Design the top of a salad spinner's crank knob, where the palm rests and where the fixing screw is hidden. The knob's body ends in a flat rim between radii 21 and 24.6 mm; take that rim as the datum. Its mouth has a 21 mm radius. From 0.9 to 1.3 mm down, the mouth widens to 21.4 mm, keeps that radius to 2.3 mm, and narrows again by 3 mm down, where a ledge runs inward to 19.4 mm. The screw's head stays 6 mm below the rim. The palm can press with 100 N. The top should be comfortable, keep most water out, and stay on in use and in washing at 55 °C. It is fitted once, by a push, with no tool. Production is 200,000 a year.

A push fit with no tool suggests a snap, and polypropylene is supple enough for one. The cap is an injection-moulded dome, 11.5 mm high and about 2 mm thick, with its edge flush with the body at 24.6 mm radius. It sits on the body's rim, so the palm's load doesn't pass through the snap.

The spigot has a radius of 20.85 mm, 0.15 mm inside the mouth, and is 2.8 mm long, so it stops 0.2 mm short of the ledge. Round it runs a bead of 21.35 mm radius, which overlaps the mouth by 0.35 mm and drops into the groove. I carry the bead all the way round so that it also closes the joint against water.

The bead needs no slides in the mould. Once the core is drawn from inside the spigot, a straight pull strips the bead out: it gives inward by 0.5 mm, 2.3% of its radius, which warm polypropylene stands. Its upper side is a ramp and not a square ledge, so a determined pull can still take the cap off.

The model, in OpenSCAD:

```openscad
// Knob cap.

$fn = 96;

WALL = 2;
PLAY = 0.15;
KNOB_R = 24.6;
CAP_H = 11.5;
MOUTH_R = 21;
SPIGOT_H = 2.8;
SPIGOT_W = 1.4;
BEAD = 0.4;  // the cap's bead and its groove, below the seam
BEAD_Z = 0.9;
ARC_STEPS = 24;

// The middle of a dome's arc, level at its top on the axis.
function dome_middle(top, edge) =
    let (
        rise = top[1] - edge[1],
        radius = (edge[0]^2 + rise^2) / (2 * rise),
        angle = asin(edge[0] / radius) / 2
    )
    [radius * sin(angle), top[1] - radius * (1 - cos(angle))];

// The points of an arc from start through middle to end, without its start.
function arc(start, middle, end) =
    let (
        u = middle - start,
        v = end - start,
        d = 2 * (u[0] * v[1] - u[1] * v[0]),
        centre = start + [v[1] * (u * u) - u[1] * (v * v),
                          u[0] * (v * v) - v[0] * (u * u)] / d,
        radius = norm(start - centre),
        a0 = atan2(start[1] - centre[1], start[0] - centre[0]),
        a1 = atan2(end[1] - centre[1], end[0] - centre[0])
    )
    [
        for (i = [1 : ARC_STEPS - 1])
            let (a = a0 + (a1 - a0) * i / ARC_STEPS)
            centre + radius * [cos(a), sin(a)],
        end
    ];

r = MOUTH_R - PLAY;
inner = MOUTH_R - SPIGOT_W;
crest = MOUTH_R + BEAD - 0.05;
bead = [
    [r, -SPIGOT_H],
    [crest, -0.2 - BEAD_Z - BEAD],
    [crest, 0.05 - BEAD_Z - BEAD],
    [r, PLAY - BEAD_Z]
];  // closes the seam all round

outer_top = [0, CAP_H];
outer_edge = [23.1, 3];
inner_top = [0, CAP_H - WALL];
inner_edge = [inner - 0.1, 3];

rotate_extrude()
    polygon(concat(
        [[inner, -SPIGOT_H]],
        bead,
        [[r, 0], [KNOB_R, 0]],
        arc([KNOB_R, 0], [24.2, 1.6], outer_edge),
        arc(outer_edge, dome_middle(outer_top, outer_edge), outer_top),
        [inner_top],
        arc(inner_top, dome_middle(inner_top, inner_edge), inner_edge)
    ));
```
